The gear pocket in a gripper's back holds air at up to 0.6 MPa and needs a removable lid. Depths are from the back face of the body.
- Pocket: 24 mm bore to 4.3 mm deep, a short lead-in, then 21 mm bore. A bore circlip's inner face lies at 3 mm; its lugs reach in to 8.2 mm from the axis.
- Gear face at 13.5 mm. A wave washer, 14 x 8.2 mm, sits on it and must be held at 0.6 mm height, where it gives 25 N.
- Gear axle: 7.97 mm, ending at 8.5 mm. The lid steadies this end against part of a 282 N side load.
- Nothing may stand out of the back face, yet a dealer must be able to pull the lid with ordinary pliers.
- 200 a year.

Air pushes the lid outward with 0.6 x π/4 x 21² = 208 N, so a 23.8 mm flange, 1.2 mm thick, bears on the circlip. Below it a 20.94 mm pilot, 5.5 mm long, centres the lid and carries an O-ring groove 2 mm wide.

A 14 mm boss reaches 3.2 mm further, to 12.9 mm deep, which leaves exactly 0.6 mm for the wave washer. The 8 mm hole in it is 5 mm deep at full size and takes 4.4 mm of axle. Pilot, groove and hole are turned in one chucking so that the axle stands true.

The O-ring's grip makes the lid hard to lift from a flush face. A stub with a 9 mm head on a 6 mm neck gives pliers an edge to pull on. It stands inside the circlip, clear of the lugs, and ends 0.3 mm below the back face. The steel is C45, nickel plated against rust.

CAD program (build123d, mm):

```python
"""Pinion cover. The boss that bears on the wave washer is z = 0."""

import math
from build123d import *

BODY_T = 35
EDGE = 0.3  # edge break
SEAL_LEAD, LEAD_ANGLE = 0.4, 30  # cone that leads a seal into its bore
CARBIDE = 140
REAM_STOCK, REAM_ROOM = 0.2, 0.7  # a reamed hole is drilled so much smaller and deeper
CLIP = dict(bore=24, groove=25.2, slot=1.3, land=1.8, t=1.2, lug=4.4, back=2.6, gap=5.2)
COVER_PLAY = 0.06  # on the diameter, before the body's hard anodising closes the bore by 0.025
FLANGE_T, FLANGE_PLAY, COVER_FLOAT = 1.2, 0.2, 0.1  # the float lets the circlip seat
GLAND_DEPTH = 1.2
GLAND_W = 2
PINION_W, AXLE_D = 8, 8
WAVE_D = 14
WAVE_H = 0.6
POCKET_D, CAP_PILOT_L, CAP_HOLE = 21, 5.5, 5
STUB_D, STUB_H, STUB_NECK_D, STUB_NECK_W = 9, 2.7, 6, 1.5  # pliers pull the pinion cover out by this
PINION_CLIP_AT = BODY_T / 2 - CLIP["land"] - CLIP["t"]
CAP_AT = PINION_W / 2 + WAVE_H
CAP_L = PINION_CLIP_AT - CAP_AT
CAP_BOSS = CAP_L - FLANGE_T - CAP_PILOT_L
UP = (Align.CENTER, Align.CENTER, Align.MIN)


def tan(degrees):
    return math.tan(math.radians(degrees))


def rounds(part, d):
    """The circular edges of that diameter, lowest first."""
    return part.edges().filter_by(GeomType.CIRCLE).filter_by(lambda e: abs(2 * e.radius - d) < 1e-3).sort_by(Axis.Z)


def mouths(normal, *points):
    return Locations(*[Plane(point, z_dir=normal) for point in points])


def hole(*steps, mouth=EDGE, point=None):
    """The room of a hole that runs down from z = 0 in steps of (diameter, depth), with a chamfered mouth and a drill's point."""
    outline, top = [(0, 0), (steps[0][0] / 2 + mouth, 0)], mouth
    for d, depth in steps:
        outline += [(d / 2, -top), (d / 2, -depth)]
        top = depth
    outline.append((0, -top - (d / 2 / tan(point / 2) if point else 0)))
    with BuildPart() as room:
        with BuildSketch(Plane.XZ):
            Polygon(*dict.fromkeys(outline), align=None)
        revolve(axis=Axis.Z)
    return room.part


def reamed(d, depth):
    return hole((d, depth), (round(d - REAM_STOCK, 1), depth + REAM_ROOM), point=CARBIDE)


def gland_at(start, length):
    """The middle of a cover's O-ring groove: halfway along the part of its pilot that lies in the true bore."""
    return (start + length - FLANGE_T - COVER_FLOAT - SEAL_LEAD / tan(LEAD_ANGLE)) / 2


def cover_rim(d, start, length):
    """Half outline of a cover's outside, from the start of its pilot: lead-in, O-ring groove, flange."""
    pilot, gland, flange, under = (d - COVER_PLAY) / 2, d / 2 - GLAND_DEPTH, (CLIP["bore"] - FLANGE_PLAY) / 2, length - FLANGE_T
    groove = gland_at(start, length) - GLAND_W / 2
    return [(pilot - EDGE, start), (pilot, start + EDGE), (pilot, groove), (gland, groove), (gland, groove + GLAND_W), (pilot, groove + GLAND_W), (pilot, under), (flange, under), (flange, length)]


with BuildPart() as cover:
    with BuildSketch(Plane.XZ):
        Polygon((0, 0), (WAVE_D / 2, 0), (WAVE_D / 2, CAP_BOSS), *cover_rim(POCKET_D, CAP_BOSS, CAP_L), (0, CAP_L), align=None)
    revolve(axis=Axis.Z)
    with mouths((0, 0, -1), (0, 0, 0)):
        add(reamed(AXLE_D, CAP_HOLE), mode=Mode.SUBTRACT)
    with Locations((0, 0, CAP_L)):
        Cylinder(STUB_NECK_D / 2, STUB_NECK_W, align=UP)
    with Locations((0, 0, CAP_L + STUB_NECK_W)):
        Cylinder(STUB_D / 2, STUB_H - STUB_NECK_W, align=UP)
    chamfer(rounds(cover, STUB_D)[-1], EDGE)

result = cover.part
```
